A camera head sits over its pan axis, but its only support is an upright plate at one side. We need the piece that reaches from the turning disc to that upright.

From the pan axis, with z 0 on the disc's top face: the disc is 27 mm across and has a central pilot 5.98 mm in diameter and 3 mm high. A servo horn below it has M2 threads 6.5 mm each side of the axis, on the line to the upright, and the disc has clear holes there. The upright is 22 mm wide and 6 mm thick, and its inner face stands at x -43. The tilted head sweeps low, so keep everything, fastenings included, below z 10.

Upright and head weigh 0.35 kg. A hard landing triples that: 10 N in any direction, 76.5 mm above the disc. Pan is 105° each way, indoors. Five per year.

Load and height both allow a flat plate: 6 mm 6061, laser-cut, then reamed, drilled and tapped in a jig.

The upright screws against the plate's end, so the thickness comes from the threads. Two M3 holes, 13 mm apart and 7 deep, enter the edge and keep 1.5 mm of metal above and below. With M2 cap heads on top the stack is 8 mm high, under the limit of 10.

A 6 mm reamed hole on the pilot centres the arm. Two M2 screws pass through arm and disc into the horn, so the servo turns the arm directly.

The arm is 14 mm wide at the axis and flares to 22 mm, the upright's width, to seat it fully. The landing gives 10 x 76.5 = 765 N mm. Across the pilot hole that is 765 / 48 mm³ = 16 MPa. Sideways, the arm's half width of 7 mm puts about 55 N on each M2 screw.

The model, in build123d:

```python
"""Pan arm."""

import math
from collections import namedtuple
from functools import cache
from build123d import *

PITCH = {2: 0.4, 3: 0.5, 4: 0.7, 5: 0.8, 6: 1, 8: 1.25, 22: 1}
CLEARANCE = {2: 2.4, 3: 3.4, 4: 4.5, 5: 5.5}
SUNK_HEAD = 2.24                   # ISO 10642 head, times the thread
LEAD_IN = 0.3
HORN_R = 6.5
X = Vector(1, 0, 0)
Z = Vector(0, 0, 1)
Bore = namedtuple("Bore", "kind d at along depth through")


def across(kind, d, points, thickness, below=False):
    """Holes through a plate that lies on z = 0. kind: "plain", "clear", "sunk", "tap" or "ream"; d is the thread for clear, sunk and tap."""
    return [Bore(kind, d, Vector(x, y, 0 if below else thickness), Z if below else -Z, thickness, True) for x, y in points]


def blind(kind, d, points, along, depth):
    return [Bore(kind, d, Vector(p), Vector(along), depth, False) for p in points]


def drill_size(hole):
    """The drill that goes in first."""
    if hole.kind == "tap":
        return round(hole.d - PITCH[hole.d], 1)
    if hole.kind in ("ream", "mouth"):
        return round(hole.d - (0.2 if hole.d < 9 else 0.3), 1)
    return hole.d if hole.kind == "plain" else CLEARANCE[hole.d]


def drill_depth(hole):
    """To the end of the drill's full diameter: a blind tap needs three pitches more, a reamer a millimetre."""
    return hole.depth + (0 if hole.through else {"tap": 3 * PITCH.get(hole.d, 0), "ream": 1}.get(hole.kind, 0))


def mouth_size(hole):
    return {"sunk": SUNK_HEAD * hole.d, "ream": hole.d + 2 * LEAD_IN, "mouth": hole.d + 2 * LEAD_IN}.get(hole.kind)


def cut_holes(holes):
    """Cuts a table of holes in the piece that is being built."""
    tools = []
    for hole in holes:
        r = (hole.d if hole.kind in ("tap", "ream", "mouth") else drill_size(hole)) / 2
        core, mouth, deep = drill_size(hole) / 2, (mouth_size(hole) or 2 * r) / 2, drill_depth(hole)
        points = [(0, 0), (mouth, 0), (r, mouth - r), (r, hole.depth)]
        points += [(0, deep)] if hole.through else [(core, hole.depth), (core, deep), (0, deep + core / math.tan(math.radians(59)))]
        section = Face(Wire.make_polygon([(a, 0, b) for a, b in dict.fromkeys(points)]))
        tools.append(Plane(hole.at, z_dir=hole.along) * Solid.revolve(section, 360, Axis.Z))
    add(tools, mode=Mode.SUBTRACT)


PAN_PILOT_D = 6
PAN_SCREWS = [(-HORN_R, 0), (HORN_R, 0)]
ARM_T = 6
ARM_L = 43
ARM_END_R = 7
UPRIGHT_W = 22
UPRIGHT_SCREWS = (-6.5, 6.5)
ARM_HOLES = [*across("ream", PAN_PILOT_D, [(0, 0)], ARM_T, below=True), *across("clear", 2, PAN_SCREWS, ARM_T),
             *blind("tap", 3, [(-ARM_L, y, ARM_T / 2) for y in UPRIGHT_SCREWS], X, 7)]


@cache
def make_pan_arm():
    with BuildPart() as arm:
        with BuildSketch():
            with BuildLine():
                Polyline((4, ARM_END_R), (-22, ARM_END_R), (-32, UPRIGHT_W / 2), (-ARM_L, UPRIGHT_W / 2), (-ARM_L, -UPRIGHT_W / 2), (-32, -UPRIGHT_W / 2), (-22, -ARM_END_R), (4, -ARM_END_R))
                CenterArc((4, 0), ARM_END_R, -90, 180)
            make_face()
        extrude(amount=ARM_T)
        cut_holes(ARM_HOLES)
    return arm.part


result = make_pan_arm()
```
